- Outer shell of a bench syringe pump, 1,000 a year. Separate flat plates close both ends.
- Datum: x from mid-width, y rearward, z up from the bench; front limit y -85.
- Drive blocks stand at z 75.5. M4 screws: (-99.5, 27.5), (-99.5, 51.5), (74, 19.5), (103, 19.5), (84, 59.5), (103, 59.5). They pull apart with up to 245 N.
- Under the right block pass a belt loop, 10 × 11, at (71, 39.5), and a 6 mm post at (73, 61). This block stands on a 0.5 mm rubber gasket with openings for both.
- Keypad at z 43.5, centred (0, -38.5); display view 64 × 14 at x -46; switch tail at x 1.5.
- Rear wall: inlet opening 27.5 × 32 at x 96, z 39; switch opening 22 × 19.2 at x -8, z 40. Motor screws M3 at x 44.5, z 33 and 51, adjustable 4.5 up and 1 down.
- Mains earth: M4 weld stud under the deck at (94, 44). Serrated washers under the heads of the block, motor and rear base screws bond these parts to the shell.
- Removable base: M3 at y -48, x ±40 and ±103; rear, z 19.5, x -95, -15, 65.
- Salt solution is spilled on top.

Spills decide the layout: nose, shelf, riser, deck and rear wall are one strip of 1.2 mm DC01, so no seam crosses the flow. Steel also lets the end plates be welded on. The strip is laser-cut with all its openings, then bent, and its half-round nose of R16 is rolled. The earth stud, not drawn here, is welded on too. Powder coating follows welding, with the threads masked and bare pads left for the earth: 16 mm across round the stud, and 10 mm under each serrated washer, outside on the rear wall and underneath on the deck. With powder there, base, motor and blocks could lose their earth. On the rear wall, where spilled salt solution runs down, 2 mm of bare steel shows round each 6 mm washer, and rust could break the bond. So screw heads, washers and pads there must be brushed over with varnish once the screws are tight, and again whenever these have been undone.

The nose turns back into a 21 mm lip underneath, with 4.2 mm holes for clinch nuts that take the base's front screws. Behind the lip the floor is open for 115 mm, which gives access to the inside.

The belt gets a 14 × 15 slot and the post a 6.8 mm hole, both covered by the right-hand block; the rubber gasket squeezed under it keeps out what runs along the deck. The two motor slots are 5.5 mm between end centres, which is the 4.5 up and 1 down. A brow of R8 and a cove of R5 join the riser to deck and shelf, so these two corners are easy to wipe.

The model, in CadQuery:

```python
"""Case wrap."""

import cadquery as cq

T = 1.2  # sheet steel
BEND_R = 1.2
BASE_T = 1.5
WIDTH = 229
FRONT_Y, REAR_Y = -77, 76
FOOT_H = 10
BOTTOM = FOOT_H + BASE_T
NOSE_R = 16
SHELF = BOTTOM + 2 * NOSE_R
DECK = BOTTOM + 64
PANEL_Y = REAR_Y - T
RISER_Y = -6.5
COVE_R, BROW_R = 5, 8  # foot and top of the riser, outside
NOSE_Y = FRONT_Y + NOSE_R
WRAP_W = WIDTH - 2 * T
FRONT_LIP = 21  # the base is screwed to it
FEET_X, FEET_Y = 103, (-48, 63)
LIP_SCREWS_X = (-40, 40)
PANEL_SCREWS_X, PANEL_SCREWS_Z = (-95, -15, 65), 19.5  # through the rear wall into the base's flange
M3_CLEAR, M3_WIDE, M4_CLEAR = 3.4, 4, 4.5  # wide: where screws cross a bend
M3_CLINCH = 4.2
PAD_Y = -38.5
WINDOW_X, WINDOW_L, WINDOW_W = -46, 64, 14
TAIL_X, TAIL_SLOT = 1.5, (15, 4)  # left of the keys, which all have steel behind them
AXIS_Y, AXIS_H = 39.5, 9.5
AXIS_Z = DECK + AXIS_H
END_X = -107.5
HOLDER_X = 58
END_BOLTS = [(8, -12), (8, 12)]
HOLDER_BOLTS = [(16, -20), (45, -20), (26, 20), (45, 20)]
BUSH_L = 8
BUSH_FLANGE_T = 2
BELT_PITCH = 2
BELT_TEETH = 62
PULLEY_TEETH = 16
PULLEY_HUB = 6
PULLEY_RIM = 1
PULLEY_FACE = 11
CENTRES = (BELT_TEETH - PULLEY_TEETH) * BELT_PITCH / 2
POCKET_FROM = BUSH_L - BUSH_FLANGE_T
PULLEY_FROM = HOLDER_X + POCKET_FROM + 0.5
BELT_X = PULLEY_FROM + PULLEY_RIM + PULLEY_FACE / 2
BELT_SLOT = (14, 15, 2)
BOSS_L = 2.5
MOTOR_PULLEY_X = PULLEY_FROM - PULLEY_HUB  # hub first, so that the belt passes over a flange only
MOTOR_X, MOTOR_Z = MOTOR_PULLEY_X - BOSS_L - 0.5, AXIS_Z - CENTRES
BRACKET_NUTS = [(-11, -6), (-11, 12)]
BELT_SLACK = 4.5
BELT_TAKE_UP = 1
POST_AT = (15, 21.5)
POST_X = HOLDER_X + POST_AT[0]
POST_Y = AXIS_Y + POST_AT[1]
POST_HOLE = 6.8
INLET_X = 96
INLET_Z = 39
INLET_CUT = (27.5, 32)
SWITCH_X = -8
SWITCH_Z = 40
SWITCH_CUT = (22, 19.2)

DECK_BOLTS = [(END_X + x, AXIS_Y + y) for x, y in END_BOLTS] + [(HOLDER_X + x, AXIS_Y + y) for x, y in HOLDER_BOLTS]
LIP_NUTS = [(x, FEET_Y[0]) for x in (-FEET_X, *LIP_SCREWS_X, FEET_X)]
BRACKET_SCREWS = [(MOTOR_X + x, MOTOR_Z + z) for x, z in BRACKET_NUTS]
BRACKET_SLOTS = [(x, z + (BELT_SLACK - BELT_TAKE_UP) / 2) for x, z in BRACKET_SCREWS]


def case_profile(inset):
    """The case seen from its end (y, z), inset from the outer skin."""
    low, shelf, deck, riser, rear = BOTTOM + inset, SHELF - inset, DECK - inset, RISER_Y + inset, REAR_Y - inset
    brow, cove, bend = BROW_R - inset, COVE_R + inset, BEND_R + T - inset
    return (
        cq.Workplane("YZ")
        .moveTo(NOSE_Y, low)
        .lineTo(rear, low)
        .lineTo(rear, deck - bend)
        .tangentArcPoint((rear - bend, deck), relative=False)
        .lineTo(riser + brow, deck)
        .tangentArcPoint((riser, deck - brow), relative=False)
        .lineTo(riser, shelf + cove)
        .tangentArcPoint((riser - cove, shelf), relative=False)
        .lineTo(NOSE_Y, shelf)
        .threePointArc((FRONT_Y + inset, BOTTOM + NOSE_R), (NOSE_Y, low))
        .close()
    )


def rounded_cut(plane, origin, length, width, radius):
    """A rounded rectangle through the sheet."""
    outline = cq.Sketch().rect(length, width).vertices().fillet(radius)
    return cq.Workplane(plane, origin=origin).placeSketch(outline).extrude(-T)


deck = cq.Workplane("XY", origin=(0, 0, DECK))
shelf = cq.Workplane("XY", origin=(0, 0, SHELF))
lip = cq.Workplane("XY", origin=(0, 0, BOTTOM + T))
panel = cq.Workplane("XZ", origin=(0, PANEL_Y, 0))

opening = cq.Workplane("XY", origin=(0, NOSE_Y + FRONT_LIP, BOTTOM)).box(
    WRAP_W, PANEL_Y - NOSE_Y - FRONT_LIP, 4 * T, centered=(True, False, True)
)

wrap = (
    case_profile(0)
    .extrude(WRAP_W / 2, both=True)
    .cut(case_profile(T).extrude(WRAP_W / 2, both=True))
    .cut(opening)  # open for the base
    # deck
    .cut(deck.pushPoints(DECK_BOLTS).circle(M4_CLEAR / 2).extrude(-T))
    .cut(deck.pushPoints([(POST_X, POST_Y)]).circle(POST_HOLE / 2).extrude(-T))
    .cut(rounded_cut("XY", (BELT_X, AXIS_Y, DECK), *BELT_SLOT))
    # shelf
    .cut(rounded_cut("XY", (WINDOW_X, PAD_Y, SHELF), WINDOW_L, WINDOW_W, 1))
    .cut(shelf.pushPoints([(TAIL_X, PAD_Y)]).slot2D(*TAIL_SLOT, angle=90).extrude(-T))
    # front lip
    .cut(lip.pushPoints(LIP_NUTS).circle(M3_CLINCH / 2).extrude(-T))
    # rear wall
    .cut(panel.pushPoints([(x, PANEL_SCREWS_Z) for x in PANEL_SCREWS_X]).circle(M3_WIDE / 2).extrude(-T))
    .cut(
        panel.pushPoints(BRACKET_SLOTS)
        .slot2D(BELT_SLACK + BELT_TAKE_UP + M3_CLEAR, M3_CLEAR, angle=90)
        .extrude(-T)
    )
    .cut(rounded_cut("XZ", (INLET_X, PANEL_Y, INLET_Z), *INLET_CUT, 1))
    .cut(rounded_cut("XZ", (SWITCH_X, PANEL_Y, SWITCH_Z), *SWITCH_CUT, 0.4))
)

result = wrap
```
